The load deck of a parcel robot closes the body from above and carries up to 353 N, which may rest on one small spot. A 4 mm friction pad is glued over all of it, with a 12 mm hole around each screw head, and nothing may stand above that pad.

Measured from the robot's centre, it rests on octagonal walls, 550 mm across flats outside; on four folded brackets with M5 threads, 228 mm out on the diagonals; on four folded wheel housings with M5 threads, 240 mm out on the axes between them; and on four standoffs 73.5 mm out on the diagonals. All these supports are level. The folded parts scatter by about half a millimetre in position. The deck comes off whenever batteries are changed. We build 20 robots a year.

A plain sheet does this job: 3 mm 6061, laser-cut to the walls' octagon with 4 mm corner radii.

A long span runs along an axis, 188 mm from the line between two standoffs to a wheel housing's screw. If a strip 100 mm wide carries all 353 N, the moment is 353 × 188 / 4 = 16.6 N m. Over a section modulus of 100 × 3² / 6 = 150 mm³ that gives 111 MPa, about 40% of the alloy's yield. The standoffs need no holes, because the plate only rests on them.

The eight screw holes are 6.5 mm for M5. That leaves 0.75 mm each way for the scatter of the folded parts, and a 9.5 mm button head still covers the hole. The heads are 2.75 mm high, so they stay below the face of the pad.

The model, in CadQuery:

```python
"""Deck plate."""

import math

import cadquery as cq

CLEAR = {3: 3.4, 4: 4.5, 5: 5.5}
APOTHEM = 275
CORNER_R = 4
DECK_T = 3
DECK_SCREW_WHEEL, DECK_SCREW_FACE = 240, 228  # from the centre, on the axes and on the diagonals
SIDES = 4


def octagon(apothem, thickness, radius=CORNER_R):
    return (
        cq.Workplane("XY")
        .polygon(8, 2 * apothem / math.cos(math.pi / 8))
        .extrude(thickness)
        .rotate((0, 0, 0), (0, 0, 1), 22.5)
        .edges("|Z")
        .fillet(radius)
    )


thickness = DECK_T
hole = CLEAR[5] + 1

result = (
    octagon(APOTHEM, thickness)
    .faces(">Z")
    .workplane(origin=(0, 0, 0))
    .polarArray(DECK_SCREW_WHEEL, 0, 360, SIDES)  # out over the wheel housings
    .hole(hole)
    .polarArray(DECK_SCREW_FACE, 45, 360, SIDES)  # out over the folded brackets
    .hole(hole)
)
```
